Between two plastic guides under a stage's wing, a moving steel strip would be open to fingers and dirt. This cover closes that stretch. Sizes in mm from the carriage's middle (x), stage centreline (y) and machine bed (z).

Needs:
- Hang from the wing's underside at z 94, by M3 threads at x ±27, y 136.5. The wing's outer face is at y 140.5.
- Fill the gap between the guides, which begin at x ±36.
- Never touch the strip: it runs at z 65.5 to 91.5, with its outer face at y 132.15. The guides hold it within y 132.7.
- Pass the stage's side, y 124.5, without rubbing and without admitting a 2.5 mm probe.
- Match the guides' underside at z 59.
- Come off from below for strip changes.
- 600 a year.

The cover is an L in section: a wall outside the strip and a floor beneath it. It is milled from 6061-T6 bar, a short piece with one open step and two holes.

It is 71.4 mm long, which leaves a 0.3 mm seam at each guide. The wall's inner face is at y 133.5, 0.8 mm behind the guides' limit, so the strip runs on plastic and never on aluminium. That leaves a wall 7 mm thick, enough for a 3.4 mm hole from top to bottom at y 136.5, with 1.3 mm of metal on the strip's side.

The floor is 5.8 mm thick and its top is 0.7 mm below the strip. It reaches in to y 126, so the gap to the stage's side is 1.5 mm: free to run, and too narrow for the probe. Two long M3 screws from below hold it, and the cover drops off once they are out.

The model, in CadQuery:

```python
"""Wing cover."""

import cadquery as cq

SIDE = 124.5
STRIP_W, STRIP_Z = 26, 78.5
STRIP_LOW = STRIP_Z - STRIP_W / 2
LIFT = 7.5
WING_Y = (126, 140.5)
WING_Z = (94, 106)
WING_COVER_SCREW = (27, 136.5)
MIDDLE, GUIDE_Z, GUIDE_GAP, SEAM = 36, 59, 0.7, 0.3  # MIDDLE: half the wing cover
PASSAGE_Y, PASSAGE_Z = SIDE + LIFT + GUIDE_GAP, STRIP_LOW - GUIDE_GAP  # the guides' wall and floor round the strip
RELIEF = 0.8
BOTH = (-1, 1)
WING_COVER_HOLES = [(s * WING_COVER_SCREW[0], WING_COVER_SCREW[1]) for s in BOTH]


def wing_cover_section():
    inner, wall, floor = WING_Y[0], PASSAGE_Y + RELIEF, PASSAGE_Z
    return [(inner, GUIDE_Z), (WING_Y[1], GUIDE_Z), (WING_Y[1], WING_Z[0]), (wall, WING_Z[0]), (wall, floor), (inner, floor)]


cover = (
    cq.Workplane("YZ")
    .polyline(wing_cover_section())
    .close()
    .extrude(MIDDLE - SEAM, both=True)
    .faces(">Z")
    .workplane(origin=(0, 0, 0))
    .pushPoints(WING_COVER_HOLES)
    .hole(3.4)
)

result = cover
```
